- Purpose: joins the two ends of an open T5 belt, 10 mm wide, and ties them to a travelling print head.
- Datum: the belt's centre line where its ends meet, at the root of the teeth. The teeth point up, 1.2 mm high at 5 mm pitch.
- Below: an aluminium bar, 56 mm long, level with the datum. The belt's back lies in a bed of the bar, 1 mm deep, which reaches 5.5 mm to each side of the belt's centre and is open in front. It has 3.4 mm through holes 18 mm to each side and 11 mm behind the belt's centre. Its ends strike the stops, so nothing may stand out past them.
- Room: a beam passes 4.4 mm above. Its walls are 6.5 mm in front and 27 mm behind.
- Pull: 143 N at peak, in both directions.
- Yearly need: 100.

Friction alone is a poor grip on a belt, so the jaw has a groove for each tooth. Eleven grooves at 5 mm pitch fit in the bar's 56 mm and take five teeth of each end, with the joint in the middle. At 143 N each tooth carries 29 N. The belt's own tension comes on top: it has to be about as high as the pull, or the belt goes slack behind the head. Set to 143 N, it brings a tooth to as much as 57 N.

The height is the tight dimension. I make the jaw 3.8 mm thick, which leaves 0.6 mm under the beam. The 1.3 mm grooves leave 2.5 mm of solid back. Two M3 threads go straight into the jaw, since there's no height for nuts or heads on top. Steel gives those short threads their strength, which is why I don't use aluminium.

It is milled from flat steel. The grooves run out at the front edge and end behind the belt, clear of the screws.

The part in build123d (millimetres):

```python
"""Belt jaw. Its grooves hold five teeth of each end of the T5 belt.

The brief's datum lies at x = 0, y = -50, z = -44.4; y runs to the rear and z up.
"""

from collections import namedtuple
from math import pi
from build123d import *

RIGHT = (1, 0, 0)
BACK = (0, 1, 0)
UP = (0, 0, 1)
ON_END = (Align.CENTER, Align.CENTER, Align.MIN)
CUT = Mode.SUBTRACT


def pair(half, centre=0):
    return (centre - half, centre + half)


def row(count, pitch, centre=0):
    return [centre + (i - (count - 1) / 2) * pitch for i in range(count)]


def grid(xs, ys, zs):
    """Every point of the given coordinates; each is a number or several."""
    xs, ys, zs = ([v] if isinstance(v, (int, float)) else v for v in (xs, ys, zs))
    return [(x, y, z) for x in xs for y in ys for z in zs]


def shifted(points, way, distance):
    return [tuple(p + w * distance for p, w in zip(point, way)) for point in points]


PITCH = {3: 0.5, 4: 0.7, 5: 0.8, 6: 1, 8: 1.25, 10: 1.5}
DRILL_POINT = 0.3  # height of a 118 degree point over its diameter
Belt = namedtuple("Belt", "pitch width back land depth tip root")
T5 = Belt(5, 10, 0.5, 0.5, 1.2, 1.8, 2.6)
Pulley = namedtuple("Pulley", "belt teeth bore face flange rim hub hub_length screw")
STROKE_PULLEY = Pulley(T5, 20, 8, 12, 36, 1.5, 23, 6, 4)
PULLEY_Z = -29
BELT_Y = -50
PULLEY_R = STROKE_PULLEY.teeth * T5.pitch / (2 * pi)
BELT_Z = PULLEY_Z - PULLEY_R  # pitch line of the lower run
BELT_BAR_X, BELT_BAR_Z, BELT_BAR_BACK = 28, (-61, BELT_Z + T5.land), -25
BELT_JAW_T, BELT_JAW_SCREWS = 3.8, grid(pair(18), -39, BELT_BAR_Z[0])


def facing(point, out, across=None):
    """The place at a point, with its z axis pointing out."""
    across = across or (BACK if abs(out[0]) > 0.9 else RIGHT)
    return Plane(origin=point, x_dir=across, z_dir=out).location


def block(xs, ys, zs, mode=Mode.ADD):
    with Locations((min(xs), min(ys), min(zs))):
        Box(abs(xs[1] - xs[0]), abs(ys[1] - ys[0]), abs(zs[1] - zs[0]), align=Align.MIN, mode=mode)


def rods(points, way, d, length, mode=Mode.ADD):
    with Locations(*[facing(point, way) for point in points]):
        Cylinder(d / 2, length, align=ON_END, mode=mode)


def cones(points, way, d, d_end, length):
    with Locations(*[facing(point, way) for point in points]):
        Cone(d / 2, d_end / 2, length, align=ON_END, mode=CUT)


def drill(points, way, d, depth, blind=False):
    rods(points, way, d, depth, CUT)
    if blind:
        cones(shifted(points, way, depth), way, d, 0, d * DRILL_POINT)


def tap(points, way, d, depth, blind=False):
    drill(points, way, d, depth)
    if blind:
        drill(points, way, round(d - PITCH[d], 1), depth + 3 * PITCH[d], blind=True)


z, edge = BELT_BAR_Z[1], BELT_Y - T5.width / 2 - 0.5
with BuildPart() as jaw:
    block(pair(BELT_BAR_X), (edge, BELT_BAR_BACK), (z, z + BELT_JAW_T))
    with BuildSketch(Plane.XY.offset(z)):
        with Locations(*[(x, BELT_Y - 1) for x in row(11, T5.pitch)]):
            SlotOverall(T5.width + 5, 3, rotation=90)
    extrude(amount=T5.depth + 0.1, mode=CUT)
    tap([(x, y, z) for x, y, _ in BELT_JAW_SCREWS], UP, 3, BELT_JAW_T)

result = jaw.part
```
